This wheel guides a rubber track round the end of a crawler mower's track frame. It rolls on the track's middle path between two rows of guide lugs that stand 28 mm apart and rise 21 mm above the path, and its rolling radius is fixed at 79 mm by the track's length. It turns at about 90 rpm on two sealed ball bearings, 20 × 47 × 14 mm, which a fixed axle holds from 8 to 22 mm either side of the wheel's middle plane. The fork around it is 76 mm wide inside. Track pull and weight together load it with up to 2 kN, and in a skid turn the lugs push its rim sideways with up to 350 N, in mud and grit; 2,400 a year.

Sand-cast iron suits a round, thick-hubbed wheel at 2,400 a year: the pattern is cheap, and grit wears a solid rim slowly. The rim is 26 mm wide, which leaves 1 mm to the guide lugs on each side. A 5 mm web joins it to a 61 mm hub, well inside the lugs' tips; its strength under the side push is to be tested. Rim and hub taper away from the web so that the pattern draws, with 4 mm fillets at the web.

The outer rings turn with the wheel under a load that stays put, so they would creep in a loose seat. Both seats are turned to 46.98 mm for a press fit. They are one straight bore with two circlip grooves instead of a shoulder, and each bearing goes in from its own side up to its circlip. The hub is 56 mm long, so it covers both bearings and stays clear of the fork.

CAD program (FreeCAD, mm):

```python
"""Idler."""

import math

import FreeCAD as App
import Part
from FreeCAD import Vector

IDLER_R = 79
WHEEL_W = 26
RIM_T = 7
WEB_T = 5
HUB_D, HUB_W = 61, 56
BEARING_OD = 47
SEAT_D = BEARING_OD - 0.02  # grips the outer ring, which turns under its load
BORE_CLIP_D = 49.5
BORE_CLIP_SLOT = 1.85
COLLAR_W = 16


def outline(*corners):
    """A closed outline through (x, z), or (x, z, radius) for a round corner; the first is sharp."""
    points = [Vector(c[0], 0, c[1]) for c in corners]
    edges = []
    start = points[0]
    for i in range(1, len(corners)):
        corner = points[i]
        radius = corners[i][2:]
        if radius:
            back = (points[i - 1] - corner).normalize()
            ahead = (points[(i + 1) % len(points)] - corner).normalize()
            inward = (back + ahead).normalize()
            angle = back.getAngle(ahead) / 2
            setback = radius[0] / math.tan(angle)
            first = corner + back * setback
            middle = corner + inward * (radius[0] / math.sin(angle) - radius[0])
            last = corner + ahead * setback
            edges.append(Part.LineSegment(start, first).toShape())
            edges.append(Part.Arc(first, middle, last).toShape())
            start = last
        else:
            edges.append(Part.LineSegment(start, corner).toShape())
            start = corner
    edges.append(Part.LineSegment(start, points[0]).toShape())
    return Part.Face(Part.Wire(edges))


def turned(*profile):
    """The (r, z) profile, revolved about z."""
    return outline(*profile).revolve(Vector(0, 0, 0), Vector(0, 0, 1), 360)


def wheel_casting(radius, stock=0):
    """Rim, web and hub, with draft from the web; stock is what the lathe takes off."""
    rim, hub, half, end = radius - RIM_T, HUB_D / 2, WHEEL_W / 2, HUB_W / 2 + stock
    profile = [(hub - 0.5, end), (hub + 0.5, WEB_T / 2, 4), (rim - 0.5, WEB_T / 2, 4), (rim, half, 1.5)]
    tread = [(radius + stock - 0.5, half), (radius + stock, 0)] if stock else [(radius - 2, half), (radius, half - 2)]
    upper = [(0, end), *profile, *tread]
    lower = [(r, -z, *corner) for r, z, *corner in upper[::-1] if z]
    return turned(*upper, *lower)


radius = IDLER_R

wheel = wheel_casting(radius)
clip = COLLAR_W / 2 - BORE_CLIP_SLOT
half = [
    (SEAT_D / 2, clip),
    (BORE_CLIP_D / 2, clip),
    (BORE_CLIP_D / 2, COLLAR_W / 2),
    (SEAT_D / 2, COLLAR_W / 2),
    (SEAT_D / 2, HUB_W / 2 - 0.5),
    (SEAT_D / 2 + 0.5, HUB_W / 2),
    (0, HUB_W / 2),
]
wheel = wheel.cut(turned(*half, *[(r, -z) for r, z in half[::-1]]))  # one bore; each bearing is pressed in from its own side, up to a circlip

result = wheel
Part.show(result)
```
